This part holds the root of a rubber flap over a suction slot in a pool robot's floor. The flap must be gripped evenly along its whole 103 mm, and the grip must not depend on how hard the assembler drives the screws.

Datum: the top of the middle one of three bosses, which stand in a row 40 mm apart. Each has a pilot 10.3 mm deep for a 2.9 mm thread-forming screw. The flap lies on the bosses and on a 2 mm wide rim round the slot, level with them. The rim is 100 mm long over all, and its outer corners are rounded at 8 mm. The flap is silicone, 1.5 mm thick, with a 5.6 mm hole over each boss, and its root edge is 4.3 mm behind the row. The slot begins 7 mm in front of the row, and from there the flap swings up to 60°.

Squeeze the rubber by about a sixth. The load is small: the flow's pull on the flap, a newton or so. It lives in chlorinated water. Yearly need: 60,000.

Grip that ignores screw torque calls for a hard stop. Three 5.4 mm spigots pass through the flap's holes and bottom on the bosses. They are 1.25 mm long, so the 1.5 mm rubber is always squeezed by 0.25 mm, a sixth.

The bar above them is 2.5 mm thick and 103 mm long, as long as the flap. It runs from the flap's root edge to 6 mm in front of the screws, so its front edge presses the flap onto the outer 1 mm of the slot's rim. That makes it 10.3 mm wide, enough for the screw heads.

On the rim alone, the grip misses the flap's ends: the rim's rounded corners leave the bar 45.9 mm from the middle, so the last 5.6 mm at each end has nothing beneath it, and only 92 of the 103 mm are gripped. The designer of the robot's floor is therefore asked for a 2 mm wide rib at each end, level with the rim, that carries the rim's rear edge straight on from 42 mm, where the corner begins, to 51.5 mm from the middle. The bar reaches just as far and presses the flap onto the outer 1 mm of these ribs too, so with them all 103 mm are gripped; without them the ends stay loose.

With 3.75 mm under its head, a 13 mm screw reaches 9.25 mm into the 10.3 mm pilot. The 3.3 mm holes clear its thread.

ABS stands the water and moulds flat in a simple two-part tool, gated at one end. Spigots and bar come in one shot.

CAD program (build123d, mm):

```python
"""Clamp strip."""

import math
from build123d import *

DRAFT = 1
SCREW_HOLE = 3.3
BOSS = 6.6
INLET_X = 36
INLET_WIDTH = 20
INLET_LENGTH = 96
COLLAR = 2
STRIP_X = 19
STRIP_PITCH = 40
STRIP_THICK = 2.5
FLAP_THICK = 1.5
FLAP_SQUEEZE = 0.25


def tan(degrees):
    return math.tan(math.radians(degrees))


def outline(points, radius=0, grow=0):
    """A polygon with rounded corners, grown or shrunk all round."""
    with BuildSketch() as shape:
        with BuildLine():
            Polyline(*points, close=True)
        make_face()
        if radius:
            fillet(shape.vertices(), radius)
        if grow:
            offset(amount=grow)
    return shape.sketch


def oblong(x0, x1, y0, y1, radius=0):
    return outline([(x0, y0), (x1, y0), (x1, y1), (x0, y1)], radius)


def prism(sketch, z0, z1, plane=Plane.XY):
    return Solid.extrude(sketch.face(), (0, 0, z1 - z0)).moved(plane.location * Pos(0, 0, z0))


def post(d, z0, z1, draft=DRAFT, at=(0, 0), plane=Plane.XY):
    """A round boss or hole of diameter d at z0, narrowing toward z1."""
    height, base = abs(z1 - z0), Plane((*at, z0), x_dir=(1, 0, 0), z_dir=(0, 0, z1 - z0))
    solid = Solid.make_cone(d / 2, d / 2 - height * tan(draft), height, base) if draft else Solid.make_cylinder(d / 2, height, base)
    return solid.moved(plane.location)


def rod(d, z0, z1, at=(0, 0), plane=Plane.XY):
    return post(d, z0, z1, 0, at, plane)


STRIP_SCREWS = [(STRIP_X, k * STRIP_PITCH) for k in (-1, 0, 1)]

# Its spigots bottom on the three bosses and so set the flap's squeeze
gap, half = FLAP_THICK - FLAP_SQUEEZE, INLET_LENGTH / 2 + COLLAR + 1.5
with BuildPart() as strip:
    add(prism(oblong(-BOSS / 2 - 1, INLET_X - INLET_WIDTH / 2 - STRIP_X - 1, -half, half, 1.5), gap, gap + STRIP_THICK))
    add([rod(5.4, 0, gap, (0, y)) for _, y in STRIP_SCREWS])
    add([rod(SCREW_HOLE, 0, gap + STRIP_THICK, (0, y)) for _, y in STRIP_SCREWS], mode=Mode.SUBTRACT)

result = strip.part
```
